The front casters of a 1500 kg rack carrier hang on a welded cross beam that rocks 2° each way about a lengthwise axis at z 100, x 0 (mm, z from the floor); this part closes the beam's underside. It fits between two side plates 42 mm apart and meets the inner edges of the caster shelves at x ±276, z 105 to 117, passing under a 58 mm pivot boss on the axis. Each caster pushes up with 4.1 kN at x ±326, up to 53 mm off the beam's middle line, and at full rock the part must land on a 25 mm rubber buffer at x ±120 whose top is at z 54. The yearly need is 200.

The off-line casters twist the beam, so the underside must be a continuous strip welded to both side plates, making a closed box. I use 4 mm S355, 42 mm wide, laser cut and bent twice.

The buffers set the height of the middle. At 2° the strip above the buffer's outer edge, 132.5 mm out, drops by 132.5 × tan 2° = 4.6 mm, so the level part lies at z 58.6. It runs to the bends at x ±138, beyond the buffers, so the rubber meets a flat face. It also passes 8 mm under the pivot boss.

From there both ends rise at about 20° and butt against the shelves' edges within their thickness, ready for a weld. The inner bend radius is 8 mm, twice the sheet.

CAD program (build123d, mm):

```python
"""Beam belly. y is the height from the floor, the brief's z; z runs along the rocking axis, from the beam's middle line."""

from math import radians, tan
from build123d import *

CLEARANCE = 30
BASE_T = 4
FLOOR = CLEARANCE + BASE_T
BEAM_ROCK = 2
BEAM_W = 50
BEAM_T = 4
BEAM_LAND = 4
CASTER_X = 326
CASTER_H = 105
SHELF = 100
BUFFER_D = 25
BUFFER_H = 20
BEAM_BUFFER_X = 120


def folded(line, t, r, plane):
    """Section of sheet t thick that lies to the left of a line with corners; r is the inner bend radius."""
    points = [Vector(p) for p in line]
    ways = [(b - a).normalized() for a, b in zip(points, points[1:])]
    sides = [Vector(-w.Y, w.X) * t for w in ways]
    other = [points[0] + sides[0], *(p + (a + b) / (1 + a.dot(b) / t**2) for p, a, b in zip(points[1:], sides, sides[1:])), points[-1] + sides[-1]]
    with BuildSketch(plane) as sketch:
        Polygon(*points, *other[::-1], align=None)
        for k in range(1, len(points) - 1):
            outer, inner = (points[k], other[k]) if ways[k - 1].cross(ways[k]).Z > 0 else (other[k], points[k])
            fillet(sketch.vertices().sort_by_distance(inner)[0], r)
            fillet(sketch.vertices().sort_by_distance(outer)[0], r + t)
    return sketch.sketch


def over_buffer(reach, angle):
    """Height of an edge that lands on its buffer after this swing."""
    return FLOOR + BUFFER_H + (reach + BUFFER_D / 2) * tan(radians(angle))


def mirrored(half):
    return [*[(-u, v) for u, v in half[::-1]], *half]


def belly_line(rise):
    """Over both buffers and up to the shelves' edges."""
    return mirrored([(BEAM_BUFFER_X + 18, over_buffer(BEAM_BUFFER_X, BEAM_ROCK) + rise), (CASTER_X - SHELF / 2 - 0.1, CASTER_H + BEAM_LAND + rise)])


line = belly_line(0)

with BuildPart() as part:
    extrude(folded(line, BEAM_T, 2 * BEAM_T, Plane.XY), amount=BEAM_W / 2 - BEAM_T, both=True)

result = part.part
```
